- Function: first gear of the drive that pans a launcher's two heads.
- Datum: the gearbox's mounting face, measured along its shaft.
- Shaft: 6 mm, 5.5 mm across a flat that runs from 4 to 20 mm.
- Meshes with an acetal idler: 50 teeth, module 1, 20°, teeth from 7.5 to 15.5 mm, centres 34 mm apart.
- A push-on ring grips the shaft at 15.5 mm and keeps the pinion on.
- Four M3 screw heads on a 28 mm circle stand out to 4.7 mm from the datum.
- Torque 0.5 N m in use, 0.7 N m at most, both ways, with frequent reversals; up to 67 rpm.
- Yearly need: 3,000.

Eighteen teeth follow from the centres: 2 × 34 − 50. At 0.7 N m each tooth takes 0.7 ÷ 0.009 = 78 N, or about 37 MPa in bending over 8 mm of width, with its root rounded by 0.4 mm. Moulded PA6 bears this, and it wears well against an acetal idler. With sharp corners the roots would be 1.5 mm thick, with about 50 MPa in bending even before the notch is counted. That is too much for nylon under frequent reversals. The radii end below the working flanks and clear the idler's tips.

With the roots rounded, the drive flat is the tighter point. With a bore only as long as the teeth, its edge pressure would be about 95 MPa at peak torque. An 11 mm hub runs 3 mm further toward the gearbox and lowers that to 69 MPa. This is still near what nylon stands, so reversals at full torque must be tested. The bore is 0.06 mm under size, so that the gear does not rattle on the flat.

The hub ends 4.5 mm from the gearbox and passes inside the ring of screw heads. At 15.5 mm root diameter there is no room for a useful recess, so the body is solid.

The part in CadQuery (millimetres):

```python
"""Pan pinion. The gearbox's mounting face is at z = 69.5, and its shaft points to -z."""

from math import acos, cos, degrees, hypot, pi, radians, sin, sqrt, tan
import cadquery as cq

DRAFT = 1
PRESS = 0.06
PAN_MODULE = 1
PAN_PINION_TEETH = 18
PAN_PINION_ROOT = 0.4  # radius at the feet of the teeth
PAN_GEAR_Z = 54
PAN_GEAR_W = 8
LID_TOP = 69.5
STEPPER_SHAFT = (6, 5.5)


def polar(r, angle):
    return r * cos(radians(angle)), r * sin(radians(angle))


def flatted(d, across):
    """The section of a shaft with a flat toward +x."""
    x = across - d / 2
    y = sqrt(d * d / 4 - x * x)
    return cq.Workplane("XY").moveTo(x, y).threePointArc((-d / 2, 0), (x, -y)).close()


def gear(module, teeth, backlash, z, phase=0):
    """Involute teeth, 20 degrees. A tooth points to +x, or `phase` pitches further."""
    pitch = module * teeth / 2
    base, tip, root = pitch * cos(radians(20)), pitch + module, pitch - 1.25 * module

    def involute(r):
        angle = acos(min(base / r, 1))
        return tan(angle) - angle

    def half(r):
        return degrees((pi * module / 2 - backlash) / (2 * pitch) + involute(pitch) - involute(r))

    flank = (max(base, root), pitch, tip)
    outline = cq.Workplane("XY", origin=(0, 0, z))
    for k in range(teeth):
        middle = (k + phase) * 360 / teeth
        rise, fall = ([polar(r, middle + side * half(r)) for r in flank] for side in (-1, 1))
        feet = polar(root, middle - half(root)), polar(root, middle + half(root))
        outline = outline.lineTo(*feet[0]) if k else outline.moveTo(*feet[0])
        if root < base:
            outline = outline.lineTo(*rise[0])
        outline = outline.threePointArc(rise[1], rise[2]).lineTo(*fall[2]).threePointArc(fall[1], fall[0])
        if root < base:
            outline = outline.lineTo(*feet[1])
    return outline.close()


def make_pan_pinion():
    top = PAN_GEAR_Z + PAN_GEAR_W
    inside = PAN_MODULE * (PAN_PINION_TEETH / 2 - 1)  # of the upright edges, only those at the roots lie within this radius
    pinion = (
        gear(PAN_MODULE, PAN_PINION_TEETH, 0.1, PAN_GEAR_Z, phase=0.5)
        .extrude(PAN_GEAR_W)
        .edges("|Z")
        .filter(lambda e: hypot(e.Center().x, e.Center().y) < inside)
        .fillet(PAN_PINION_ROOT)
    )
    boss = cq.Workplane("XY", origin=(0, 0, top)).circle(11 / 2).extrude(3, taper=DRAFT)
    shaft = flatted(*[size - PRESS for size in STEPPER_SHAFT]).extrude(LID_TOP)
    return pinion.union(boss).cut(shaft)


result = make_pan_pinion()
```
